The screw of a folding corkscrew needs a root that pivots in the handle and clicks into two positions, folded and opened by 90°.

Datum: its pivot, a 2.8 mm rivet across a slot 4.1 mm wide. The screw is 2.8 mm wire, fixed for good on the axis that passes through the pivot; its point lies 2.7 mm off that axis. A flat steel spring, 3.9 mm wide, presses on the root with about 90 N. Its face rests 3.5 mm from the pivot in both positions, and it may be lifted only 0.7 mm more on the way.

Loads: 600 N pull through the wire, and 0.5 N m as the handle turns the screw in. A 50 N push on the point must not fold it from the open position. Wine and water reach it. Make 300,000 a year.

The slot's walls should drive the screw, so the shank is a flat piece 4 mm thick with 0.1 mm of play in all. It is fine-blanked from 420 stainless with its detent shape in the outline, so the flats cost no extra operation.

Round the pivot it has a radius of 4.1 mm, cut by flats at 3.5 mm on both sides and the end: a side flat serves for folded, the end flat for open. Between them the spring lifts 0.6 mm. The end flat is 4.3 mm long, so it holds 90 × 2.1 = 190 N mm. With the point 2.7 mm off the axis, that resists a push of about 70 N.

A 2.9 mm hole takes the rivet. A drilled socket, 2.9 mm wide and 4.5 mm deep, takes the wire with a 0.05 mm gap for nickel braze. At 600 N the braze sees 600 / (π × 2.8 × 4.5) = 15 MPa. Brazing and hardening to 50 HRC are one furnace pass.

CAD program (FreeCAD, mm):

```python
"""Worm shank."""

import math

import FreeCAD as App
import Part
from FreeCAD import Vector

HOLE_D = 2.9
CAM_R, CAM_FLAT = 4.1, 3.5  # the hub is a round with detent flats
SHANK_T, SHANK_L, SHANK_R = 4, 8, 1.5  # the flat shank, brazed on the wire, fills the handle's slot
SOCKET_D, SOCKET_L = 2.9, 4.5


def shank_blank():
    corner = math.sqrt(CAM_R**2 - CAM_FLAT**2)  # where the round meets the flats
    mid = CAM_R * math.sqrt(0.5)
    y = -SHANK_T / 2
    top_left = Vector(-CAM_FLAT, y, SHANK_L)
    left = Vector(-CAM_FLAT, y, -corner)
    bottom_left = Vector(-corner, y, -CAM_FLAT)
    bottom_right = Vector(corner, y, -CAM_FLAT)
    right = Vector(CAM_FLAT, y, -corner)
    top_right = Vector(CAM_FLAT, y, SHANK_L)
    profile = Part.Wire([
        # detent flats: folded, and square to the handle
        Part.LineSegment(top_left, left).toShape(),
        Part.Arc(left, Vector(-mid, y, -mid), bottom_left).toShape(),
        Part.LineSegment(bottom_left, bottom_right).toShape(),
        Part.Arc(bottom_right, Vector(mid, y, -mid), right).toShape(),
        Part.LineSegment(right, top_right).toShape(),
        Part.LineSegment(top_right, top_left).toShape(),
    ])
    blank = Part.Face(profile).extrude(Vector(0, SHANK_T, 0))
    end_edges = [
        e for e in blank.Edges
        if e.BoundBox.ZMin > SHANK_L - 0.01 and e.BoundBox.YLength > SHANK_T / 2
    ]
    return blank.makeFillet(SHANK_R, end_edges)


hole = Part.makeCylinder(HOLE_D / 2, SHANK_T, Vector(0, -SHANK_T / 2, 0), Vector(0, 1, 0))
socket = Part.makeCylinder(SOCKET_D / 2, SOCKET_L, Vector(0, 0, SHANK_L - SOCKET_L))

result = shank_blank().cut(hole).cut(socket)
Part.show(result)
```
